The long body of a linear axis carries a ball rail and encloses a belt. A second length butts onto one end. Heights count from the underside, widths from the middle.
- Length 5,880 mm; 200 a year; indoors.
- Rail: 34 wide, underside at 36, M8 screws at 80 pitch, to be held straight.
- Carriage: 106 wide up to height 98, 92 wide from 102 to 132, then 50 wide out through the top. Leave 2 mm all round.
- Returning belt: 75 wide, at heights 8 to 14.
- Cover strip: 68 wide, on top at 138, held by two magnetic strips, 4.8 x 1.5, let in at ±31.
- Sides 140 apart, with slots for M8 nuts at 36 and 86 and a 5.2 mm sensor slot at 116.
- Clamps hold it down by both lower edges.
- End housing: four M8 at ±55, heights 12 and 114; 6 mm dowels at ±57, height 23; two M6 at ±58, height 128. Blows of 28 kN.
- Second length: four 6 mm dowels, at ±57, height 23, and ±58, height 128.
- Grease: a 10 mm hole through the left side wall, seen from the housing, 365 from that end at height 70, to reach a nipple on the carriage.

Everything but the drilled holes is the same along 5.88 m, so this is an extrusion in 6063-T6 and the die does the work. The inside is 110 wide and the top slot 54, which gives the carriage its 2 mm. The side walls are 15 thick, so the 10 mm deep nut slots still leave 5 mm behind them.

One shoulder, 5 mm high, stands beside the rail as its straight edge. On the other side a sloping groove takes wedges that press the rail over. Below the rail a T-groove holds steel nut strips for the M8 screws.

The belt returns in a closed channel, 82 x 11.5. Each lower edge has a ledge sloping at 30°, so a clamp drawn in sideways also pulls the body down. The four M8 ports are extruded at tapping size, 6.8 mm, and only need a tap at the housing's end.

The model, in build123d:

```python
"""Body."""

import math
from build123d import *

THREAD = {4: (0.7, 3.3, 4.5, 7, 8, 3), 5: (0.8, 4.2, 5.5, 8.5, 10, 4), 6: (1, 5, 6.6, 10, 11, 5), 8: (1.25, 6.8, 9, 13, 14, 6), 10: (1.5, 8.5, 11, 16, 18, 8)}
SADDLE_COUNT, SADDLE_PITCH, SADDLE_FIRST = 38, 200, 225
SADDLE_Y = [SADDLE_FIRST + i * SADDLE_PITCH for i in range(SADDLE_COUNT)]
BODY_W, BODY_H, BODY_R, BODY_L, BODY_Y = 140, 138, 3, 7560, 145
SIDE = BODY_W / 2
BODY_MIDDLE = BODY_Y + BODY_L / 2
SPLICE_Y = SADDLE_Y[29]  # two lengths of one extrusion, each under 6 m, meet on four dowels over the middle of a saddle
FIRST_L = SPLICE_Y - BODY_Y
LEDGE_Z, LEDGE_DEPTH, LEDGE_ANGLE, LEDGE_TOP = 3, 6, 30, 12
T_SLOT_Z, T_MOUTH, T_ROOM, T_LIP, T_DEPTH = (36, 86), 8.2, 16.5, 3, 10  # slot 8 for M8 sliding nuts
SWITCH_Z, SWITCH_MOUTH, SWITCH_ROOM, SWITCH_LIP, SWITCH_DEPTH = 116, 5.2, 7, 1.5, 8
SLOT_W, LIP_Z, INNER_X, UPPER_X, SHOULDER_Z, BED_Z = 54, 134, 55, 48, 101, 38
SEAT_X, SEAT_W, SEAT_T = 31, 5, 1.5  # grooves of the magnetic strips
RETURN_W, RETURN_Z = 82, (5, 16.5)  # channel of the returning belt
TIE_X = 55
TIE_Z = (12, 114)
TIE_THREAD = 18
TIES = [(s * TIE_X, z) for s in (-1, 1) for z in TIE_Z]
DOWEL_D = 6
DOWEL_PORT = 5
DOWEL_DEPTH = 11
DOWELS = [(-57, 23), (57, 23)]
HEAD_SCREWS = [(-58, 128), (58, 128)]
HEAD_THREAD = 20
GREASE_D = 10
GREASE_Y = 365
GREASE_Z = 70
GREASE_DEPTH = 16
RAIL_W = 34
RAIL_Z = 36
RAIL_PITCH = 80
RAIL_HOLES = 44
RAIL_COUNT = 2
RAIL_L = RAIL_PITCH * RAIL_HOLES
RAIL_Y = [BODY_MIDDLE + (i - RAIL_COUNT / 2) * RAIL_L for i in range(RAIL_COUNT)]
DATUM_W, DATUM_Z = 6, 41  # wedges press both rails against this one shoulder, which runs unbroken past their joint
WEDGE_W = 13
WEDGE_H = 8
WEDGE_ANGLE = 15
WEDGE_DRAW = 2
WEDGE_SCREW_X = 5.5
WEDGE_THREAD = 8
WEDGE_FIRST, WEDGES_A_RAIL = 40, 9
WEDGE_Y = [start + WEDGE_FIRST + i * (RAIL_L - 2 * WEDGE_FIRST) / (WEDGES_A_RAIL - 1) for start in RAIL_Y for i in range(WEDGES_A_RAIL)]
WEDGE_FLOOR = DATUM_Z - WEDGE_H - WEDGE_DRAW
NUT_W = 20
NUT_TOP = 31
NUT_FLOOR = 20
NUT_MOUTH = 10
DOWN = (0, 0, -1)
AFT = (0, 1, 0)
SIDES = (-1, 1)


def tan(degrees):
    return math.tan(math.radians(degrees))


def both_sides(half):
    """A symmetric outline from its right half; a corner is (x, z) or (x, z, radius)."""
    return half + [(-p[0], *p[1:]) for p in reversed(half)]


def oblong(x0, x1, z0, z1, radius):
    return [(x0, z0, radius), (x1, z0, radius), (x1, z1, radius), (x0, z1, radius)]


def section(outline, voids=(), ports=()):
    """A sketch from an outline with rounded corners, less its chambers and round ports (x, z, diameter)."""
    with BuildSketch() as sketch:
        for corners, mode in [(outline, Mode.ADD), *((void, Mode.SUBTRACT) for void in voids)]:
            with BuildLine():
                FilletPolyline(*[p[:2] for p in corners], radius=[p[2] if len(p) > 2 else 0 for p in corners], close=True)
            make_face(mode=mode)
        for x, z, d in ports:
            with Locations((x, z)):
                Circle(d / 2, mode=Mode.SUBTRACT)
    return sketch.sketch


def half_section(contour):
    """The sketch of a round piece, from (diameter, z) corners, to revolve about z."""
    with BuildSketch(Plane.XZ) as sketch:
        with BuildLine():
            Polyline(*[(d / 2, z) for d, z in contour], close=True)
        make_face()
    return sketch.sketch


def facing(point, way):
    """A place whose -z points along way: the mouth of a hole, or the seat of a screw's head."""
    return Plane(point, z_dir=-Vector(way)).location


def holes(points, way, steps):
    """Cuts a hole of (diameter, depth) steps at each point."""
    cutter = Solid.revolve(half_section([(0, 0), *((d, -depth) for d, depth in steps), *([(0, -steps[-1][1])] if steps[-1][0] else [])]).face(), 360, Axis.Z)
    with Locations(*[facing(p, way) for p in points]):
        add(cutter, mode=Mode.SUBTRACT)


def plain(d, depth):
    return [(d, 0), (d, depth)]


def pointed(d, depth):
    return [(d, depth), (0, depth + d / 2 / tan(59))]


def drilled_depth(size, thread):
    return math.ceil(thread + 3 * THREAD[size][0])


def tapped(size, thread):
    return [*plain(size, thread), (THREAD[size][1], thread), *pointed(THREAD[size][1], drilled_depth(size, thread))]


def ledge(x):
    """Height of the body's sloping clamp ledge."""
    return LEDGE_Z + (SIDE - x) * tan(LEDGE_ANGLE)


def t_slot(z):
    lip, floor, mouth, room = SIDE - T_LIP, SIDE - T_DEPTH, T_MOUTH / 2, T_ROOM / 2
    lower = [(SIDE, -mouth, 0.5), (lip, -mouth), (lip, -room), (lip - 4, -room), (floor, -room + 3)]
    return [(p[0], z + p[1], *p[2:]) for p in lower] + [(p[0], z - p[1], *p[2:]) for p in reversed(lower)]


def switch_slot():
    lip, floor, mouth, room = SIDE - SWITCH_LIP, SIDE - SWITCH_DEPTH, SWITCH_MOUTH / 2, SWITCH_ROOM / 2
    lower = [(SIDE, -mouth), (lip, -mouth), (lip, -room), (floor, -room)]
    return [(x, SWITCH_Z + z) for x, z in lower] + [(x, SWITCH_Z - z) for x, z in reversed(lower)]


def wedge_face(z):
    """How far the wedges' sloping face lies from the rail."""
    return WEDGE_W - (DATUM_Z - z) * tan(WEDGE_ANGLE)


def body_profile():
    root, rail, nut = SIDE - LEDGE_DEPTH, RAIL_W / 2, NUT_W / 2 + 0.3
    outside = [(SIDE, 0, 0.5), (SIDE, LEDGE_Z), (root, ledge(root)), (root, LEDGE_TOP), (SIDE, LEDGE_TOP), *t_slot(T_SLOT_Z[0]), *t_slot(T_SLOT_Z[1]), *switch_slot(), (SIDE, BODY_H, BODY_R)]
    lip = [(SEAT_X + SEAT_W / 2, BODY_H), (SEAT_X + SEAT_W / 2, BODY_H - SEAT_T), (SEAT_X - SEAT_W / 2, BODY_H - SEAT_T), (SEAT_X - SEAT_W / 2, BODY_H), (SLOT_W / 2, BODY_H), (SLOT_W / 2, LIP_Z)]
    inside = [(UPPER_X, LIP_Z), (UPPER_X, SHOULDER_Z + 4), (INNER_X, SHOULDER_Z), (INNER_X, BED_Z, 6)]
    ridge = lambda x: [(x + DATUM_W + DATUM_Z - BED_Z, BED_Z), (x + DATUM_W, DATUM_Z), (x, DATUM_Z)]
    datum = [*ridge(rail), (rail, RAIL_Z)]
    groove = [*ridge(rail + WEDGE_W), (rail + wedge_face(WEDGE_FLOOR), WEDGE_FLOOR), (rail - 0.5, WEDGE_FLOOR), (rail - 0.5, RAIL_Z)]
    bed = [(NUT_MOUTH / 2, RAIL_Z), (NUT_MOUTH / 2, NUT_TOP), (nut, NUT_TOP), (nut, NUT_FLOOR)]
    right, left = [outside + lip + inside + beside + bed for beside in (datum, groove)]
    chambers = [oblong(16, 50, 21, 32, 2), oblong(-50, -34, 21, 32, 2), *(oblong(s * 59, s * 66, 49, 64, 2) for s in SIDES)]
    ports = [(x, z, THREAD[8][1]) for x, z in TIES] + [(x, z, DOWEL_PORT) for x, z in DOWELS + HEAD_SCREWS]
    return right + both_sides(left)[len(left):], [oblong(-RETURN_W / 2, RETURN_W / 2, *RETURN_Z, 2), *chambers], ports


def wedge_holes(start, length):
    return [(-RAIL_W / 2 - WEDGE_SCREW_X, y - start, WEDGE_FLOOR) for y in WEDGE_Y if start < y < start + length]


start = BODY_Y
length = FIRST_L
way = 1
splice_hole = DOWEL_D

head, splice = (0, length)[::way]
with BuildPart() as body:
    extrude(Plane.XZ * section(*body_profile()), length, dir=AFT)
    for points, size, depth in ((TIES, 8, TIE_THREAD), (HEAD_SCREWS, 6, HEAD_THREAD), (DOWELS, DOWEL_D, DOWEL_DEPTH)):
        holes([(x, head, z) for x, z in points], (0, way, 0), plain(size, depth))
    for points, size in ((DOWELS[:1], DOWEL_D), (DOWELS[1:] + HEAD_SCREWS, splice_hole)):
        holes([(x, splice, z) for x, z in points], (0, -way, 0), plain(size, DOWEL_DEPTH))
    holes([(-way * SIDE, head + way * GREASE_Y, GREASE_Z)], (way, 0, 0), plain(GREASE_D, GREASE_DEPTH))
    holes(wedge_holes(start, length), DOWN, tapped(4, WEDGE_THREAD))

result = body.part
```
